Please design the roller body for half of a pool robot's brush. Rubbery finned strips wrap round it, and an end disc plugs into each end.

Datum: the roller's axis, with z from its inner end; the room is 120 mm long. The strips need a 60 mm outside diameter. One strip 11 mm wide starts at z 0.1, then four of 27.2 mm follow. Each closes with two barbed lips that need a slot 6 mm wide over 25 to 72% of the strip's width, in a wall no thicker than 3.4 mm. The strips have grooves for keys 4 mm wide and 1.2 mm high, a quarter turn from the lips.

The discs have 54.8 mm spigots, a 5 mm key 2.8 mm long opposite the lips, and two 7 mm hooks that catch 12 mm in, in line with the strip keys.

Torque is 0.3 N m; the robot's 80 N may rest on mid-length. It runs flooded. 60,000 a year.

Strength is no problem here. With 80 N at the middle of 120 mm, a 60 mm tube with a 2.5 mm wall sees 80 × 120 / 4 / 6,200 = 0.4 MPa. Stiffness round the slots and easy moulding matter more, so ABS will do.

The wall is 2.5 mm at the ends and grows to 3.0 mm at mid-length, because the bore is drafted from both sides. That stays under the 3.4 mm the lips can grip. A 2 mm web in the middle keeps the tube round where the slots weaken it; its 30 mm hole lets water and air pass.

Two lengthwise ribs drive the strips, so their lips carry no torque. Five slots in one row take the lips. Windows 9 × 5.5 mm catch the discs' hooks, and a notch in each end takes the disc's key.

The tool splits along the tube, with a core into each end and one slide for the row of slots.

The model, in CadQuery:

```python
"""Brush core. Tube with a web in the middle, and two keys and a row of slots for the finned strips.

Here z counts from the robot's centre plane, so the roller's inner end lies at z = 4.7."""

import math
import cadquery as cq

WALL = 2.5
CORE_D, CORE_X, CORE_KEY = 60, (4.7, 124.7), 4
RING_WIDE = 27.2
RING_NARROW = 11
WIDE_RINGS = 4


def lean(length, draft):
    return abs(length) * math.tan(math.radians(draft))


CORE_BORE = CORE_D / 2 - WALL
DISC_CATCH = 12
RING_PLACES = [(CORE_X[0] + 0.1, RING_NARROW)] + [(CORE_X[0] + 0.1 + RING_NARROW + k * RING_WIDE, RING_WIDE) for k in range(WIDE_RINGS)]
LIP_SPAN = (0.25, 0.72)
LIP_SLOT = 6


def lip_slots():
    """Where the strips hook into the core, as (low, high) in z."""
    return [(z + LIP_SPAN[0] * pitch - 0.3, z + LIP_SPAN[1] * pitch + 0.3) for z, pitch in RING_PLACES]


def core_windows():
    """Where the discs' hooks catch, as (low, high) in z."""
    low, high = CORE_X
    return [(low + DISC_CATCH, low + DISC_CATCH + 5.5), (high - DISC_CATCH - 5.5, high - DISC_CATCH)]


(low, high), middle = CORE_X, sum(CORE_X) / 2

core = cq.Workplane("XY", origin=(0, 0, low)).circle(CORE_D / 2).extrude(high - low)
keys = cq.Workplane("XY", origin=(0, 0, low)).rect(CORE_KEY, CORE_D + 2.4).extrude(high - low)
core = core.union(keys)

for end, web in ((low, middle - 1), (high, middle + 1)):
    bore = (
        cq.Workplane("XZ")
        .polyline([(0, end), (CORE_BORE, end), (CORE_BORE - lean(web - end, 0.52), web), (0, web)])
        .close()
        .revolve(360, (0, 0, 0), (0, 1, 0))
    )
    notch = cq.Workplane("XY").box(40, 5.2, 10).translate((-20, 0, end))
    core = core.cut(bore).cut(notch)

for z0, z1 in lip_slots():
    core = core.cut(cq.Workplane("XY").box(20, LIP_SLOT, z1 - z0).translate((30, 0, (z0 + z1) / 2)))

core = core.cut(cq.Workplane("XY", origin=(0, 0, middle - 2)).circle(30 / 2).extrude(4))

for z0, z1 in core_windows():
    core = core.cut(cq.Workplane("XY").box(9, 80, z1 - z0).translate((0, 0, (z0 + z1) / 2)))

result = core
```
